Last in a robot's wheel drive, this gear turns the wheel at 82 rpm with 0.3 N m, and 0.9 at peak. Distances run along its axis from the gear side of a ball bearing, 8 mm bore and 5 wide. A pinion with 12 teeth, module 0.6, 20°, shifted +0.3, runs 18 mm away, from 1.8 to 6.8, and must be geared down 4:1. On the same shaft as the pinion is a wheel 29.6 mm across, from 6.8 to 10.8. The case's floor is at 1.5 and its wall 15.8 from the axis. A cover with a 4.25 mm bore lies from 15.6 to 17.6. Beyond the bearing, the wheel hub has a hexagonal socket, 6.9 across flats and 7.2 deep, held by a 2.9 mm tapping screw on the axis. It runs in grease. 120,000 a year.

Four to one on 12 teeth means 48, and 18 mm between axes needs a shift of −0.3. At peak the teeth carry 0.9/0.0144 = 62 N. On a 4.4 mm face, with a form factor of 0.35, that is 68 MPa. Acetal yields at about 65, so it is glass-filled nylon, injection moulded with its shaft in one piece.

The teeth run from 1.9 to 6.3 mm, clear of the case's floor and of the wheel that starts at 6.8. That wheel comes within 3.2 mm of this axis, so the shaft beyond the teeth is only 4 mm thick at its tip, where the cover steadies it.

A 10.4 mm shoulder bears on the bearing's inner ring. The 8 mm seat has a true land of 2.8 mm, then a tapered lead. The hexagon is 6.8 mm across flats and 7 mm long. Taken as a 6.6 mm round, it sees about 16 MPa at peak. A cored hole takes the screw, and a ring sunk in the gear's face keeps the web even.

The model, in FreeCAD:

```python
"""Output gear. z = 0 is the shoulder that bears on the ball bearing."""

import math
import FreeCAD as App
import Part
from FreeCAD import Vector

DRAFT = 0.6
PILOT_D = 2.3
MODULE, SHIFT, BACKLASH = 0.6, 0.3, 0.1
GEAR = 48
CASE_X = 127.5
CASE_FLOOR = 129.5
CASE_RIM = 143.6
COVER_T = 2


def polar(r, degrees, z=0):
    return Vector(r * math.cos(math.radians(degrees)), r * math.sin(math.radians(degrees)), z)


def rod(d, start, end, draft=0):
    """A round bar drawn from start to end along z; it narrows on the way by the draft."""
    base, way, length = Vector(0, 0, start), Vector(0, 0, end - start), abs(end - start)
    if not draft:
        return Part.makeCylinder(d / 2, length, base, way)
    return Part.makeCone(d / 2, d / 2 - length * math.tan(math.radians(draft)), length, base, way)


def hexagon(flats, z):
    return Part.makePolygon([polar(flats / math.sqrt(3), 60 * k, z) for k in range(6)] + [polar(flats / math.sqrt(3), 0, z)])


def hex_bar(flats, start, end, draft):
    """A hexagonal bar drawn from start to end along z; it narrows on the way by the draft."""
    end_flats = flats - 2 * abs(end - start) * math.tan(math.radians(draft))
    return Part.makeLoft([hexagon(flats, start), hexagon(end_flats, end)], True, True)


def pilot(mouth, floor):
    """Drafted hole for a thread-forming screw, no deeper than a core pin bears."""
    depth = min(abs(floor - mouth), 7.5 * PILOT_D)
    return rod(PILOT_D + 0.1, mouth, mouth + math.copysign(depth, floor - mouth), DRAFT)


def seat(d, shoulder, end):
    """A spigot for a ball bearing: a short land at the shoulder, and a drafted lead."""
    land = shoulder + math.copysign(2.8, end - shoulder)
    return [rod(d, shoulder, land), rod(d, land, end, 1)]


def spur(teeth, shift, z):
    """An involute outline: a tooth on +y if the shift is positive, a gap if not."""
    pitch_r, pressure = MODULE * teeth / 2, math.radians(20)
    base_r, tip_r, root_r = pitch_r * math.cos(pressure), pitch_r + MODULE * (1 + shift), pitch_r - MODULE * (1.25 - shift)
    thick = MODULE * (math.pi / 2 + 2 * shift * math.tan(pressure)) - BACKLASH

    def half(r):
        roll = math.acos(min(base_r / r, 1))
        return math.degrees(thick / 2 / pitch_r + math.tan(pressure) - pressure - math.tan(roll) + roll)

    edges, step, radii = [], 360 / teeth, (root_r, (root_r + tip_r) / 2, tip_r)
    for k in range(teeth):
        mid = 90 + step * (k + (shift < 0) / 2)
        rise = [polar(r, mid - half(r), z) for r in radii]
        fall = [polar(r, mid + half(r), z) for r in radii[::-1]]
        edges += [Part.Arc(*rise).toShape(), Part.LineSegment(rise[2], fall[0]).toShape(), Part.Arc(*fall).toShape(),
                  Part.LineSegment(fall[2], polar(root_r, mid + step - half(root_r), z)).toShape()]
    return Part.Face(Part.Wire(edges))


BEARING_X = CASE_X - 4.5  # the bearing's face toward the wheel hub; its gear side is 5 further on

face = CASE_FLOOR + 0.4 - BEARING_X - 5
part = spur(GEAR, -SHIFT, face).extrude(Vector(0, 0, 4.4))
part = part.cut(rod(23, face + 4.4, face + 2.4).cut(rod(8, face + 4.4, face + 2.4)))
part = part.multiFuse([
    rod(10.4, 0, face),
    *seat(8, 0, -5),
    hex_bar(6.8, -5, -12, 0.7),
    rod(4, CASE_RIM + COVER_T - BEARING_X - 5, face, -0.7),
]).removeSplitter()
part = part.cut(pilot(-12, face + 2))

result = part
Part.show(result)
```
